- Closes the front of a 120 W motor, holds its front bearing and carries a pump on an adapter.
- Datum: the frame's front face, measured forward; angles are from the horizontal.
- Frame: bore 89, outside 96 mm. Three M4 tie screws run along it on radius 50 mm at 30, 150 and 270°.
- Bearing: 35 mm outside, 11 mm wide, front face at 16 mm; its inner ring is 21.4 mm across. A spring presses it forward with 90 N.
- Adapter: a flat ring face at 18.5 mm, bore 42 mm, with M5 threads on radius 28 mm at 30, 150 and 270°. It stays on the motor when the pump comes off.
- A 32 mm oil slinger turns between 20 and 22 mm.
- The rotor's air gap is only 0.3 mm.
- Load: 0.89 N m of torque, and about 2.1 kg of overhanging pump and adapter (estimate).
- 6,000 a year, beside coolant.

The 0.3 mm air gap decides how this shield is made. It is die-cast in A380 with 3 mm walls, then the frame spigot and the bearing seat are turned in one chucking, so they share an axis. The spigot is 88.97 mm across, 0.03 mm under the frame's bore.

The bearing seat is 35 mm across and 11 mm deep. Its floor takes the spring's 90 N. The floor's 26 mm hole supports the outer ring and leaves the turning inner ring free.

On the front a ring of 41.97 mm diameter and 4 mm height centres the adapter. Its inside clears the slinger by about 2 mm and widens forward, so thrown oil runs away from the motor.

Three 5.5 mm holes take the adapter's screws from inside the bell, so these stay put when the pump is removed.

The lugs for the tie screws stand 1.5 mm off the frame. The rim alone seats on the frame, so the lugs need no turning.

The model, in build123d:

```python
"""Front shield."""

from math import cos, radians, sin, tan
from build123d import *

CLEAR = {4: 4.5, 5: 5.5, 6: 6.4}
SLIP, CHAMFER = 0.03, 0.5  # play of spigots; lead-in at turned edges
UP = (Align.CENTER, Align.CENTER, Align.MIN)
FRAME_D = 96
FRONT_BORE = 89  # the frame's bore, which takes the spigot
TIE_R = 50
TIE_ANGLES = (30, 150, 270)
RIB_ROOT = 46.5
RIB_BASE_W = 11
RIB_TOP_W = 6
RIM_H, SPIGOT_H, BELL_R, BELL_WALL, DIE_DRAFT = 3, 3, 45, 3, 2
LUG_GAP, LUG_H, LUG_R = 1.5, 7, 54
FRONT_H, SHOULDER, FRONT_FLOOR, FRONT_LIP_D = 18.5, 8, 16, 26
FRONT_BEARING = (15, 35, 11)
FACE_BOSS_D, FACE_BOSS_R, FACE_BOSS_ANGLES = 10, 36, (90, 210, 330)
REGISTER_D, REGISTER_H, MOUNT_R = 42, 4, 28
PAINTED_ANGLES = (30, 150, 270)


def on_circle(radius, angles):
    return [(radius * cos(radians(a)), radius * sin(radians(a))) for a in angles]


def lean(height, angle):
    return height * tan(radians(angle))


def outline(*points, plane=Plane.XZ):
    """A closed section through (u, v) or (u, v, corner radius)."""
    with BuildSketch(plane) as section:
        Polygon(*[p[:2] for p in points], align=None)
        for u, v, radius in (p for p in points if len(p) == 3):
            fillet(section.vertices().sort_by_distance((u, v, 0))[0], radius)
    return section.sketch


def rib_section(tip):
    """The section of a tie-screw rib or lug, along X."""
    return outline((RIB_ROOT - 2, -RIB_BASE_W / 2), (RIB_ROOT, -RIB_BASE_W / 2), (tip, -RIB_TOP_W / 2, 1), (tip, RIB_TOP_W / 2, 1),
                   (RIB_ROOT, RIB_BASE_W / 2), (RIB_ROOT - 2, RIB_BASE_W / 2), plane=Plane.XY)


def shield_bell(frame_bore, height, bore, mouth, floor, lip, register=0):
    """An end shield with its spigot, bearing hub and three lugs; z = 0 lies on the frame."""
    inner, roof, hub, knee = BELL_R - BELL_WALL, height - BELL_WALL, bore / 2 + BELL_WALL, lean(BELL_WALL, 22.5)
    spigot, register_r = (frame_bore - SLIP) / 2, (REGISTER_D - SLIP) / 2
    nose = [(register_r, height), (register_r, height + register), (register_r - BELL_WALL, height + register),
            (register_r - BELL_WALL - lean(register, 5), height, 0.8)] if register else []
    with BuildPart() as shield:
        with BuildSketch(Plane.XY.offset(LUG_GAP)):
            with Locations(*[Rot(0, 0, a) for a in TIE_ANGLES]):
                add(rib_section(LUG_R))
        extrude(amount=LUG_H, taper=DIE_DRAFT)
        revolve(outline((inner + lean(SPIGOT_H + roof - SHOULDER, DIE_DRAFT), -SPIGOT_H), (spigot, -SPIGOT_H), (spigot, 0), (FRAME_D / 2, 0),
                        (FRAME_D / 2, RIM_H), (BELL_R + lean(height - RIM_H, DIE_DRAFT), RIM_H, 0.8), (BELL_R, height - SHOULDER, 12),
                        (BELL_R - SHOULDER, height, 5), *nose, (lip / 2, height), (lip / 2, floor), (bore / 2, floor),
                        (bore / 2, mouth + CHAMFER), (bore / 2 + CHAMFER, mouth), (hub, mouth), (hub + lean(roof - mouth, 3), roof, 1.5),
                        (BELL_R - SHOULDER - knee, roof, 5 - BELL_WALL), (inner, height - SHOULDER - knee, 12 - BELL_WALL)), Axis.Z)
    return shield.part


def front_bell():
    with BuildPart() as shield:
        with Locations(*[(*p, FRONT_H - SHOULDER) for p in on_circle(FACE_BOSS_R, FACE_BOSS_ANGLES)]):
            Cone(FACE_BOSS_D / 2 + lean(SHOULDER, DIE_DRAFT), FACE_BOSS_D / 2, SHOULDER - CHAMFER, align=UP)
        Cone(BELL_R + SHOULDER / 2, BELL_R - 1.5 * SHOULDER, FRONT_H - 2, align=UP, mode=Mode.SUBTRACT)
        add(shield_bell(FRONT_BORE, FRONT_H, FRONT_BEARING[1], FRONT_FLOOR - FRONT_BEARING[2], FRONT_FLOOR, FRONT_LIP_D, REGISTER_H))
    return shield.part


with BuildPart() as shield:
    add(front_bell())
    with Locations(*on_circle(TIE_R, TIE_ANGLES)):
        Hole(CLEAR[4] / 2)
    with Locations(*on_circle(MOUNT_R, PAINTED_ANGLES)):
        Hole(CLEAR[5] / 2)

result = shield.part
```
